Each drive tyre of a power wheelchair has a hand-operated parking lock, and this piece carries its moving parts, 800 a year. Measure from the lever's M8 pivot, x forward and z up. The end of a 25 mm square steel tube, centred at (0, 33), supports it from behind. The shoe's arm turns on an M8 screw at (-72, -2); moving that pivot 12 mm forward deepens the shoe's bite by 4.5 mm, and 12 mm aft eases it by 3 mm; we need both for wear. The lever has a curved slot of 28 mm radius that must meet a fixed M6 screw 30° above forward.

The lever's link joint has an M6 nut that dips into this piece's plane. It swings at 22 mm radius from straight below the pivot to 30° below rearward. On an 8° ramp the tyre drags on the shoe with 160 N. It lives in road splash.

Everything here turns in parallel planes, so one flat plate can hold all the pivots, and their spacing comes straight from the laser. I use 5 mm S355, welded to the tube's end and powder-coated.

The shoe gets three 8.2 mm holes at 12 mm pitch. A technician restores the bite by moving one screw, with no slot that could creep under the tyre's drag. About 6 mm of metal is left between these holes and the plate's edge, and 3.8 mm from one to the next. The stop's hole is tapped M6 after welding.

The lower edge has a hollow of 19 mm radius between the shoe's pivots and the lever's. Without it the link's nut would strike the plate at the end of its swing. The neck above the hollow stays deep and carries the shoe's load to the tube. The top is 34 mm wide and covers nearly all of the tube's end.

CAD program (OpenSCAD, mm):

```openscad
// Lock plate, drawn flat from the lever's pivot: x forward, y up (the brief's z), thickness along z.

$fn = 96;

PLATE = 5;
LOCK_PIVOT = [254, 152];
LOCK_PIN_R = 28;
LOCK_PIN_ANGLE = 30;
SHOE_PIVOT = [182, 150];
SHOE_STEP = 12;

function polar(radius, angle) = radius * [cos(angle), sin(angle)];

LOCK_PIN = polar(LOCK_PIN_R, LOCK_PIN_ANGLE);

// Direction of the outward normal on the tangent from circle a to circle b.
function normal_angle(a, b) =
    atan2(b.y - a.y, b.x - a.x) - acos((a[2] - b[2]) / norm([b.x - a.x, b.y - a.y]));

// Points of the arc round circle c, from one normal to the next by the shorter turn.
function corner(c, start, end) =
    let (
        turn = (end - start + 540) % 360 - 180,
        steps = max(1, ceil(abs(turn) / 360 * $fn))
    )
    [for (k = [0:steps]) [c.x, c.y] + polar(c[2], start + turn * k / steps)];

// The outline that runs anticlockwise round the circles [x, y, radius]; a negative radius is a hollow corner.
function rounded(circles) =
    let (
        n = len(circles),
        normals = [for (i = [0:n - 1]) normal_angle(circles[i], circles[(i + 1) % n])]
    )
    [for (i = [0:n - 1]) each corner(circles[i], normals[(i + n - 1) % n], normals[i])];

// A plate on z = 0 with round holes [x, y, diameter].
module flat_piece(outline, thickness, holes = []) {
    linear_extrude(thickness)
        difference() {
            polygon(outline);
            for (h = holes)
                translate([h.x, h.y])
                    circle(d = h[2]);
        }
}

x = SHOE_PIVOT.x - LOCK_PIVOT.x;
z = SHOE_PIVOT.y - LOCK_PIVOT.y;
outline = rounded([
    [x - SHOE_STEP, z, 10],
    [x + SHOE_STEP, z, 10],
    [-29, -12, -19],
    [0, 0, 10],
    [LOCK_PIN.x, LOCK_PIN.y, 8],
    [8, 40, 4],
    [-18, 40, 4]
]);

flat_piece(outline, PLATE, [
    [0, 0, 8.2],
    [LOCK_PIN.x, LOCK_PIN.y, 6],
    for (k = [-1, 0, 1]) [x + k * SHOE_STEP, z, 8.2]
]);
```
